A cable clamp on an outdoor switch needs its loose outer jaw, which must grip one conductor of 4.1 to 14.6 mm against a fixed jaw 26 mm wide. With the M10 bolt's axis and the fixed jaw's face as datum, that jaw has a groove of 5 mm radius, 1.8 mm deep, 10 mm above the bolt, another of 7.3 mm radius, 4.8 mm deep, 13.3 mm below, and a ledge 22 mm below that reaches 9 mm outward under the loose jaw. A nut on a 23 mm conical washer is tightened to 20 N m, which pulls with about 10 kN; each switch has two clamps, so 60,000 jaws are needed a year.

With one conductor in place, the jaw can't stay parallel: it grips the wire on one side of the bolt and rests on its own far end. A 10 mm wire in the upper groove tilts it by about 11°. The bolt hole therefore widens from 11 mm at the face to 15 mm at the back.

The grooves mirror those of the fixed jaw. Together they are 3.6 and 9.6 mm deep, so even a 4.1 mm or a 9.8 mm wire is gripped before the faces meet. The lower edge clears the ledge by 0.2 mm, which keeps the grooves in line.

The back is flat over about 22 mm, nearly the washer's full width, and falls away beyond. CuAl10 is investment cast to shape, then tinned for the conductor. As a beam with the bolt's load at a point, the 11 mm section beside the hole sees about 280 MPa. The washer spreads that load, but a torque test must prove it.

The part in build123d (millimetres):

```python
"""Clamp keeper."""

from build123d import *

BOLT_HOLE = 11
WASHER_D = 23
CAST_R = 0.8
JAW_W = 26
JAW_TOP = 16
JAW_LOW = -22
KEEPER_T = 11
KEEPER_HOLE = 15  # widens to this, so that the keeper can rock 11 degrees on either end
KEEPER_OUTLINE = [(0, JAW_TOP), (0, JAW_LOW + 0.2), (8, JAW_LOW + 2), (KEEPER_T, -WASHER_D / 2), (KEEPER_T, WASHER_D / 2), (6, JAW_TOP)]
GROOVES = [(-13.3, 7.3, 4.8), (10, 5, 1.8)]  # place, radius, depth: 9.8 mm to 250 kcmil, and No. 6 solid to 10 mm


def jaw(outline):
    """A parallel-groove jaw; its face is x = 0 and its back lies toward +x."""
    with BuildPart() as part:
        with BuildSketch(Plane.XZ) as side:
            Polygon(*outline, align=None)
            fillet([v for v in side.vertices() if abs(v.X) > 1], 1.2)
        extrude(amount=JAW_W / 2, both=True)
        fillet(part.faces().filter_by(Axis.Y).edges(), CAST_R)
        for z, r, depth in GROOVES:
            with Locations((depth - r, 0, z)):
                Cylinder(r, JAW_W, rotation=(90, 0, 0), mode=Mode.SUBTRACT)
        with Locations(Rot(0, 90, 0)):
            Hole(BOLT_HOLE / 2)
    return part.part


with BuildPart() as part:
    add(jaw(KEEPER_OUTLINE))
    with Locations((KEEPER_T / 2, 0, 0)):
        Cone(BOLT_HOLE / 2, KEEPER_HOLE / 2, KEEPER_T, rotation=(0, 90, 0), mode=Mode.SUBTRACT)

result = part.part
```
